A bracket is needed between the sloping legs of a drone and the level bar that carries its battery and load. Sizes in mm: x from the aircraft's middle, z from the floor, y from the bracket's own middle.

The bar is 10 wide and its end lies flat, with its top at z 344. An M4 screw comes up through it at x 141, y 0 and stands 8 above that face. Inboard of x 129 the bar rises, so stay outside that. The leg's fitting offers two flat round pads, 8.3 across, at y ±11.5. Their common face leans inward by 20° from upright and passes through x 146.4, z 357.9. There an M3 bolt comes through the middle of each pad, square to the face, and stands out by 10.

Four brackets share about 30 kg; climbing hard, each carries 125 N, and a rough landing may bring 400 N. The maker builds 300 aircraft a year, so 1,200 brackets.

One flat face is level, one leans by 20°, and nothing changes along the length. So the bracket is a slice of 6061-T6 bar extruded to that section, sawn 34 mm long. The saw leaves both seats as they come from the die, and only three holes remain to be made.

The section is 25 mm high. It is 20.4 mm wide on the bar and narrows toward the top with the lean. Its inner side stands at x 131, 2 mm clear of where the bar rises. A length of 34 mm leaves 5.5 mm between the M3 axes and the ends.

The M3 threads go in 12 mm, square to the sloping face, and the M4 thread goes up 13 mm, so no bolt bottoms. The M4 lies between the M3 pair and doesn't meet them. It hangs the load in plain tension: 400 N over 8.8 mm2 is 45 MPa. The block is anodised.

CAD program (CadQuery, mm):

```python
"""Hanger."""

import math
import cadquery as cq


def tan(degrees):
    return math.tan(math.radians(degrees))


LEG_SPLAY = 20
SKID_X = 285
SKID_Z = 13.5
RUNGS = (130, 371)
TEE_BOLT = 23
TEE_FLAT = 12.5
SPLAY_SIN, SPLAY_COS = math.sin(math.radians(LEG_SPLAY)), math.cos(math.radians(LEG_SPLAY))
BAR_TIP_TOP = 344
HANGER_X, HANGER_TOP, HANGER_L, HANGER_SCREW = 131, 369, 34, 141
HANGER_FACE = (SKID_X - RUNGS[1] * SPLAY_SIN - TEE_FLAT * SPLAY_COS, SKID_Z + RUNGS[1] * SPLAY_COS - TEE_FLAT * SPLAY_SIN)  # x and z where the M3 bolts enter the sloping face
HANGER_TAP, HANGER_DROP_TAP = 12, 13


def hanger_section():
    slope = [(HANGER_FACE[0] - (z - HANGER_FACE[1]) * tan(LEG_SPLAY), z) for z in (BAR_TIP_TOP, HANGER_TOP)]
    return [(HANGER_X, BAR_TIP_TOP), *slope, (HANGER_X + 4, HANGER_TOP), (HANGER_X, HANGER_TOP - 4)]


sloping_face = cq.Plane(
    origin=(HANGER_FACE[0], 0, HANGER_FACE[1]),
    xDir=(0, 1, 0),
    normal=(SPLAY_COS, 0, SPLAY_SIN),
)

hanger = (
    cq.Workplane("XZ")
    .polyline(hanger_section())
    .close()
    .extrude(HANGER_L / 2, both=True)
    .copyWorkplane(cq.Workplane(sloping_face))
    .pushPoints([(-TEE_BOLT / 2, 0), (TEE_BOLT / 2, 0)])
    .circle(3 / 2)
    .cutBlind(-HANGER_TAP)
    .copyWorkplane(cq.Workplane("XY", origin=(HANGER_SCREW, 0, BAR_TIP_TOP)))
    .circle(4 / 2)
    .cutBlind(HANGER_DROP_TAP)
)

result = hanger
```
